A delivery robot's battery lies on its base plate and is slid out forwards for exchange. Two straps across it keep it from lifting if the robot tips over. Design the strap.

- The pack weighs 6 kg and is 165 mm wide and 85 mm high. It lies on felt 6 mm thick, so its top is 91 mm above the plate.
- It must slide freely under the strap, with about 2 mm of play at the top and on each side.
- The plate has M4 threads 100 mm to either side of the pack's centre line, one pair per strap.
- An electronics tray hangs 107 mm above the plate.
- If the robot lies upside down, each strap carries half the pack, about 30 N.
- Dry indoor air. 4,000 a year.

The strap has to bridge the pack with play and stand on two threads beside it. That is a hat shape, which one strip of sheet gives with four bends. I laser cut it from 2 mm mild steel, bend it and zinc plate it.

The underside lies 93 mm above the plate, 2 mm over the pack. The legs' inner faces are 169 mm apart, 2 mm clear on each side. The feet turn outwards, clear of the pack. Their 4.5 mm holes sit 100 mm from the middle.

The strip is 24 mm wide. With 30 N in the middle of a 169 mm span, the moment is 30 × 169/4 = 1,270 N mm. The section modulus is 24 × 2²/6 = 16 mm³, so the stress is 79 MPa, a third of the yield strength.

The part in OpenSCAD (millimetres):

```openscad
// Battery strap. z = 0 is the underside of its bridge, 93 above the base plate.

$fn = 96;
eps = 0.01;

SHEET_T = 2;
BATTERY = [165, 260, 85];
MAT_T = 6;
FOOT_X = 100;
BATTERY_PLAY = 2;
WIDTH = 24;

x = BATTERY[0] / 2 + BATTERY_PLAY - SHEET_T;
drop = MAT_T + BATTERY[2] + BATTERY_PLAY;
foot_end = FOOT_X + 6.5;

function arc(center, r, from, to, steps = $fn / 4) =
    [for (i = [0 : steps])
        let (a = from + (to - from) * i / steps)
        center + r * [cos(a), sin(a)]];

// The bridge and its right leg with an outward foot, bent with an inside radius of t.
module leg_profile(t) {
    top_bend = [x, -t];
    foot_bend = [x + 3 * t, 2 * t - drop];

    polygon(concat(
        [[-x, 0], [-x, t]],
        arc(top_bend, 2 * t, 90, 0),
        arc(foot_bend, t, 180, 270),
        [[foot_end, t - drop], [foot_end, -drop]],
        arc(foot_bend, 2 * t, 270, 180),
        arc(top_bend, t, 0, 90)
    ));
}

difference() {
    rotate([90, 0, 0])
        linear_extrude(WIDTH, center = true)
            for (side = [0, 1])
                mirror([side, 0])
                    leg_profile(SHEET_T);

    for (side = [-1, 1])
        translate([side * FOOT_X, 0, -drop - eps])
            cylinder(d = 4.5, h = SHEET_T + 2 * eps);
}
```
